Holds a swivelling wheel at the tail of a towed mower.
- Datum: the wheel's axle height and the upright swivel axis.
- Wheel 250 x 80, its axle 62 behind the swivel axis. Hub with spacers: 95 wide, on an M12 bolt.
- A 24.92 mm stem stands on the swivel axis, with a 32 mm head to be welded under the fork. Rings 38 across rest on the fork's top, at z 138.
- Load: 0.4 kN standing, 2 kN on a bump, 0.4 kN sideways at the ground.
- Wet grass, stones, fertiliser.
- Two per machine, 400 a year; there is some money for special tooling.

The legs are longer than the gap between them. On a press brake the first leg would hit the punch at the second bend, so the laser-cut blank is formed in a U die in one stroke, with an 8 mm inner radius. At 400 a year that tool pays.

The sheet is 6 mm S355. On a bump each leg brings 1 kN to the crown. From the leg's middle to the edge of the stem's head is 34.5 mm, and the crown is 80 mm wide: 34,500 / 480 = 72 MPa. The side load adds at most 400 x 260 / 2 / 480 = 108 MPa. As the axle trails by 62 mm, each leg also twists the crown with 1,000 x 62 = 62,000 N mm: 62,000 / (0.32 x 80 x 36) = 67 MPa of shear. Together that is √(180² + 3 x 67²) = 214 MPa, and the sheet yields at 355.

The gap of 95 mm leaves 7.5 mm beside the tyre, and the crown stays nearly 9 mm clear of it. The legs sweep back to the axle and narrow to 48 mm at the foot. The 12.5 mm axle holes are drilled in line after forming, since a bend never lands exactly. A 25.3 mm hole takes the stem.

Zinc under powder coating guards against the fertiliser.

The model, in CadQuery:

```python
"""Fork. z = 0 is the ground, 125 below the axle, so its top is at 263; the axle lies toward +y."""

import cadquery as cq

CASTOR_R = 125
TRAIL = 62
FORK_T = 6
FORK_IN = 95
FORK_TOP = 263
CROWN = 80
STEM_D = 25
CLEAR = {3: 3.4, 4: 4.5, 5: 5.5, 6: 6.6, 8: 9, 10: 11, 12: 13.5, 16: 16.5}

FORK_BEND = 8

x, knee, low = FORK_IN / 2 + FORK_T, FORK_TOP - 32, CASTOR_R - 24


def block(width, top, radius):
    """A long block along y, standing on the fork's low end, with its top edges rounded."""
    return (
        cq.Workplane("XY", origin=(0, 0, low))
        .box(width, 4 * CROWN, top - low, centered=(True, True, False))
        .edges("|Y and >Z")
        .fillet(radius)
    )


# Folded sheet
channel = block(2 * x, FORK_TOP, FORK_BEND + FORK_T).cut(
    block(FORK_IN, FORK_TOP - FORK_T, FORK_BEND)
)

# Side view
shape = [
    (-CROWN / 2, FORK_TOP + 1),
    (-CROWN / 2, knee),
    (TRAIL - 16, low + 1),
    (TRAIL + 32, low + 1),
    (CROWN / 2, knee),
    (CROWN / 2, FORK_TOP + 1),
]
side = (
    cq.Workplane("YZ", origin=(-x, 0, 0))
    .polyline(shape)
    .close()
    .extrude(2 * x)
    .edges("|X")
    .edges(">>Z[1]")
    .fillet(20)
    .edges("|X and <Z")
    .fillet(18)
)

# Stem and axle holes
fork = (
    channel.intersect(side)
    .copyWorkplane(cq.Workplane("XY", origin=(0, 0, FORK_TOP)))
    .hole(STEM_D + 0.3, FORK_T)
    .copyWorkplane(cq.Workplane("YZ", origin=(x, TRAIL, CASTOR_R)))
    .hole(CLEAR[12] - 1, 2 * x)
)

result = fork
```
